Please design the small bevel gear that turns a robot vacuum's wheel axle.

It meshes at 90 degrees with an acetal bevel gear of 24 teeth, module 0.75 and 20 degrees pressure angle, whose cone has its apex where the swivel axis meets the axle. That gear turns at 83 rpm and the axle must turn at 125.

Distances are from the apex, along the axle. The steel axle has a collar, 5.4 mm across, whose outer face is at 6.05 mm. Beyond it lies a knurled seat 4 mm thick; the axle's end, where a wheel goes later, is 3 mm thick. The housing's wall is at 10.8 mm, and there is 7.4 mm of radius below the axle.

Stall puts 92 mN m on the axle. The gears are greased once, and some dust gets in. A hand press fits the part, 200,000 times a year.

A speed ratio of 1.5 against 24 teeth calls for 16. The pitch diameter is then 12 mm at the large end and the teeth lie on a cone of 34 degrees. I use nylon, as it wears better against acetal than acetal on itself.

The gear runs from 6.05 to 9.9 mm, about 3.9 mm long, and is trimmed to 13.2 mm across at its back. That leaves 0.9 mm to the wall and 0.8 mm below. Stall torque means about 92/5.1 = 18 N at the middle of the teeth.

It slides nose first over the thin axle end and is pressed on the knurl until it meets the collar, which sets the mesh without shims. The bore is 3.98 mm with a lead-in at the nose. There the wall under the teeth is still 1 mm. The teeth open toward the back, so the mould parts at that face, and the gate sits there too, where nothing touches.

The model, in CadQuery:

```python
"""Axle pinion. Passes freely over the wheel's seat, nose first, and stops on the axle's collar. The wheel hubs take its thrust."""

from math import acos, atan2, cos, degrees, hypot, pi, radians, sin, tan
import cadquery as cq

RIB_DRAFT = 0.8
LEAD_IN = 0.3
KNURL_FIT = 0.02
JOURNAL_D = 4
BEVEL_MODULE = 0.75
BEVEL_TEETH = 24
PINION_TEETH = 16
BEVEL_FACE = 3.2
PINION_BACK = 9.9
PRESSURE_ANGLE = 20
BACKLASH = 0.12


def lean(height, angle):
    return height * tan(radians(angle))


def polar(radius, angle):
    return radius * cos(radians(angle)), radius * sin(radians(angle))


def toothed(teeth, module, cone, height):
    """Involute teeth, one of them on +x: a bevel gear's teeth in the plane of its pitch circle."""
    slant, alpha = radians(cone), radians(PRESSURE_ANGLE)
    count = teeth / cos(slant)
    pitch_r = module * count / 2
    base_r, tip_r, root_r = pitch_r * cos(alpha), pitch_r + module, pitch_r - module * 1.25
    middle_r = (base_r + tip_r) / 2

    def flank(r, side, step):
        roll = acos(min(base_r / r, 1))
        half = (pi / 2 - BACKLASH / module) / count + tan(alpha) - alpha - tan(roll) + roll
        out = r - pitch_r
        radius = (module * teeth / 2 + out * cos(slant)) / (1 - out * sin(slant) * tan(slant) / (module * teeth / 2))
        return polar(radius, 360 * step / teeth + side * degrees(half) / cos(slant))

    outline = cq.Workplane("XY", origin=(0, 0, height)).moveTo(*flank(root_r, 1, -1))
    for k in range(teeth):
        outline = (
            outline.lineTo(*flank(root_r, -1, k))
            .lineTo(*flank(base_r, -1, k))
            .threePointArc(flank(middle_r, -1, k), flank(tip_r, -1, k))
            .lineTo(*flank(tip_r, 1, k))
            .threePointArc(flank(middle_r, 1, k), flank(base_r, 1, k))
            .lineTo(*flank(root_r, 1, k))
        )
    return outline.close().val()


def bevel_nose(teeth, mate):
    """How far a bevel gear's small end lies from the apex."""
    pitch_r, pitch_z = BEVEL_MODULE * teeth / 2, BEVEL_MODULE * mate / 2
    return (pitch_z - BEVEL_MODULE * sin(atan2(teeth, mate))) * (1 - BEVEL_FACE / hypot(pitch_r, pitch_z))


def bevel(teeth, mate, back):
    """Straight bevel teeth whose cone has its apex at the origin and opens upward, cut off at the height back."""
    pitch_r, pitch_z = BEVEL_MODULE * teeth / 2, BEVEL_MODULE * mate / 2
    cone = atan2(teeth, mate)
    outline = toothed(teeth, BEVEL_MODULE, degrees(cone), pitch_z)
    gear = cq.Solid.makeLoft([outline.scale(z / pitch_z) for z in (bevel_nose(teeth, mate), back)], True)
    tip_r = pitch_r + BEVEL_MODULE * cos(cone)
    blank = cq.Solid.makeCone(tip_r - lean(back, RIB_DRAFT), tip_r, back)
    return cq.Workplane(obj=gear).intersect(cq.Workplane(obj=blank))


bore_d = JOURNAL_D - KNURL_FIT

result = (
    bevel(PINION_TEETH, BEVEL_TEETH, PINION_BACK)
    .faces("<Z")
    .workplane(origin=(0, 0, 0))
    .cskHole(bore_d, bore_d + 2 * LEAD_IN, 90)
)
```
